- Core of a withdrawable breaker under 50 kg: mechanism in front, pole block behind. 200 a year.
- Datum: x from the middle, y rearward from the cabinet front, z from the cradle's underside.
- Pole block: 246 wide, z 68 to 384, front at y 109; four M6 screws pass at x ±42.5, z 90 and 290.
- Drive linkage passes at x 0, 22 wide, z 106 to 242, and in a field 34 x 44 round (−6, 146).
- Front cover: M6 threads at (±103, 52) and (42.5, 318).
- Cradle: grooves 3.4 high at z 21.5, their floors at x ±143.3. Stop pins, rear side at y 45, end a travel of 70. The underside of its roof lies at z 417.
- Cradle's rear wall, y 242 to 245: slots 4.4 x 21 at x ±127.5, z 53.6. A fault must not tip the breaker out.
- Racking screw at x 0, z 40: neck 12 across and 3.2 long between 17 mm hexagons; thrust 3.7 kN.
- Earth contact: M6 at the right, y 215, z 56; its tab, 44 high and 1.5 thick, goes through the side at y 229 and keeps it from turning. Sensor wires pass at (−84, 55) and are tied to the left side at y 150 and 205, z 61.

I fold the chassis from 3 mm galvanised sheet: a bulkhead with two sides that run back past the poles. The sheet just fits the screw's 3.2 neck and still holds M6 threads.

The sides' feet are bent outward to x ±143 and become the runners, so no separate slides are needed. They begin at y 115 and meet the stop pins after exactly 70 mm.

The racking thrust acts low on the bulkhead, at z 40. A flange 42 deep along its foot, 17 mm below the screw's axis, keeps it from bowing. The screw's neck drops into a slot 12.3 wide from a 21 mm keyhole above it, which lets the hexagon through.

Against tipping, each side ends in a tongue 20 high and 14 long, which stands in the cradle's slot when the breaker is racked in. The tongues are part of the sheet, so the force goes from steel to steel.

The sides' upper rear corners are cut away. Between y 120 and 160 each side rises in an ear to z 412, with a 16 mm sling hole at y 140, z 394. If the sides ended level with the bulkhead, at z 335, the pole block would stand 3 mm behind their holes, and neither a sling nor a shackle would go through. The holes in the ears begin at z 386, 2 mm above the pole block, and the ears stay 5 mm under the cradle's roof.

The part in FreeCAD (millimetres):

```python
"""Breaker chassis. The bulkhead between mechanism and poles, with two sides whose feet are the runners. Racked in, its tongues stand in the cassette's steel, so that a fault can't tip it out.
The flange at the bulkhead's foot bears the racking screw's thrust."""

import math
import FreeCAD as App
import Part
from FreeCAD import Vector

NARROW = 425
CLEAR = 6.5
POLE_X = (-85, 0, 85)
PLATE = 3  # sheet of the cassette and the breaker
CASSETTE_Y = (15, 245)
RUNNER_Z = 20
RUNNER_X = 143
SPIGOT = 14
SPIGOT_Z = (44, 64)
RACK_Z = 40
RACK_FLATS = 17
RACK_NECK = 12
BULKHEAD_Y, BULKHEAD_FLANGE, CHASSIS_IN, CHASSIS_TOP, CHASSIS_EARTH = 106, 42, 126, 335, (215, 56)
HOUSING_SCREWS = [(x / 2, z) for x in POLE_X[::2] for z in (90, 290)]
SHELL_SCREWS = [(-103, 52), (103, 52), (POLE_X[2] / 2, 318)]
LINK_WINDOWS = (((22, 136), (0, 174)), ((34, 44), (-6, 146)))
SENSOR_WIRE_Z, SENSOR_WIRE_X, SENSOR_TIES = 61, -84, (205, 150)
EAR_Y, EAR_TOP, SLING_HOLE = (120, 160), 412, (16, 394)  # the sides' ears rise above the poles; diameter and z of their holes
STRIP_WIDE, STRIP_THICK, STRIP_TAB = 44, 1.5, 14  # an earth contact; from its screw to its tab
TIE_SLOT, TIE_PITCH = (6, 3), 9  # a cable tie goes through two such slots


def prism(points, way, radii=None):
    """Extrudes a polygon. Its square corners can be rounded, each with its own radius."""
    radii = radii or [0] * len(points)
    starts, ends, arcs = [], [], []
    for k, (p, r) in enumerate(zip(points, radii)):
        u = (points[k - 1] - p).normalize()
        v = (points[(k + 1) % len(points)] - p).normalize()
        starts.append(p + u * r)
        ends.append(p + v * r)
        middle = p + (u + v) * (r * (1 - math.sqrt(0.5)))
        arcs.append(Part.Arc(starts[k], middle, ends[k]).toShape() if r else None)
    edges = []
    for k in range(len(points)):
        if (starts[k] - ends[k - 1]).Length > 1e-6:
            edges.append(Part.LineSegment(ends[k - 1], starts[k]).toShape())
        if arcs[k]:
            edges.append(arcs[k])
    return Part.Face(Part.Wire(edges)).extrude(way)


def folded(outer, inner, way):
    """Sheet between the lines outside and inside its bends. The inside radius of the bends is the sheet's thickness."""
    bends = len(outer) - 2
    radii = [0] + [2 * PLATE] * bends + [0, 0] + [PLATE] * bends + [0]
    return prism(outer + inner[::-1], way, radii)


def bulkhead_hole(d, x, z):
    return Part.makeCylinder(d / 2, PLATE, Vector(x, BULKHEAD_Y, z), Vector(0, 1, 0))


def bulkhead_window(size, x, z, r):
    u, v = size[0] / 2, size[1] / 2
    corners = [Vector(x + a * u, BULKHEAD_Y, z + b * v) for a, b in ((-1, -1), (1, -1), (1, 1), (-1, 1))]
    return prism(corners, Vector(0, PLATE, 0), [r] * 4)


low, high = SPIGOT_Z
front, rear = BULKHEAD_Y + PLATE, CASSETTE_Y[1] - PLATE
x_in, x_out = CHASSIS_IN, CHASSIS_IN + PLATE
knee = RUNNER_Z + 2 * PLATE
lap = knee + PLATE  # top of the folded feet
foot = RUNNER_Z + PLATE

# bulkhead and sides
chassis = folded(
    [Vector(x, y, knee + 2) for x, y in ((-x_out, rear), (-x_out, BULKHEAD_Y), (x_out, BULKHEAD_Y), (x_out, rear))],
    [Vector(x, y, knee + 2) for x, y in ((-x_in, rear), (-x_in, front), (x_in, front), (x_in, rear))],
    Vector(0, 0, CHASSIS_TOP - knee - 2),
)

# flange at the bulkhead's foot
half = CHASSIS_IN - 2 * PLATE
flange_end = BULKHEAD_Y + BULKHEAD_FLANGE
parts = [folded(
    [Vector(-half, y, z) for y, z in ((BULKHEAD_Y, lap), (BULKHEAD_Y, RUNNER_Z), (flange_end, RUNNER_Z))],
    [Vector(-half, y, z) for y, z in ((front, lap), (front, foot), (flange_end, foot))],
    Vector(2 * half, 0, 0),
)]

# runners, tongues and ears
runner_start = BULKHEAD_Y + 3 * PLATE
ear = [(EAR_Y[0], CHASSIS_TOP), (EAR_Y[1], CHASSIS_TOP), (EAR_Y[1], EAR_TOP), (EAR_Y[0], EAR_TOP)]
tongue = [(rear, low), (rear + SPIGOT - 8, low), (rear + SPIGOT, low + 3), (rear + SPIGOT, high - 3), (rear + SPIGOT - 8, high), (rear, high)]
for side in (1, -1):
    parts.append(folded(
        [Vector(side * x, runner_start, z) for x, z in ((x_in, lap), (x_in, RUNNER_Z), (RUNNER_X, RUNNER_Z))],
        [Vector(side * x, runner_start, z) for x, z in ((x_out, lap), (x_out, foot), (RUNNER_X, foot))],
        Vector(0, rear - runner_start, 0),
    ))
    parts.append(prism([Vector(side * x_in, y, z) for y, z in tongue], Vector(side * PLATE, 0, 0)))
    parts.append(prism([Vector(side * x_in, y, z) for y, z in ear], Vector(side * PLATE, 0, 0)))
chassis = chassis.multiFuse(parts).removeSplitter()

# sides
slope = [(rear, 150), (rear, CHASSIS_TOP), (160, CHASSIS_TOP)]
earth_y, earth_z = CHASSIS_EARTH
tab_thick, tab_wide = 3 * STRIP_THICK + 0.6, STRIP_WIDE + 0.3
cuts = [
    prism([Vector(-NARROW / 2, y, z) for y, z in slope], Vector(NARROW, 0, 0)),
    Part.makeCylinder(SLING_HOLE[0] / 2, NARROW, Vector(-NARROW / 2, sum(EAR_Y) / 2, SLING_HOLE[1]), Vector(1, 0, 0)),  # for a sling
    Part.makeCylinder(3, NARROW, Vector(0, earth_y, earth_z), Vector(1, 0, 0)),  # M6
    Part.makeBox(NARROW, tab_thick, tab_wide, Vector(0, earth_y + STRIP_TAB - STRIP_THICK - tab_thick / 2, earth_z - tab_wide / 2)),
]
for y in SENSOR_TIES:
    for z in (SENSOR_WIRE_Z - TIE_PITCH / 2, SENSOR_WIRE_Z + TIE_PITCH / 2):
        cuts.append(Part.makeBox(NARROW, TIE_SLOT[0], TIE_SLOT[1], Vector(-NARROW, y - TIE_SLOT[0] / 2, z - TIE_SLOT[1] / 2)))

# bulkhead
for size, (x, z) in LINK_WINDOWS:
    cuts.append(bulkhead_window(size, x, z, 3))
cuts += [bulkhead_hole(CLEAR, x, z) for x, z in HOUSING_SCREWS]
cuts += [bulkhead_hole(6, x, z) for x, z in SHELL_SCREWS]  # M6
cuts.append(bulkhead_hole(14, SENSOR_WIRE_X, SENSOR_WIRE_Z - 6))
cuts.append(bulkhead_window((RACK_NECK + 0.3, 2 * RACK_NECK + 0.3), 0, RACK_Z + RACK_NECK / 2, (RACK_NECK + 0.3) / 2))
cuts.append(bulkhead_hole(RACK_FLATS + 4, 0, RACK_Z + RACK_FLATS))  # keyhole

for tool in cuts:
    chassis = chassis.cut(tool)

result = chassis.removeSplitter()
Part.show(result)
```
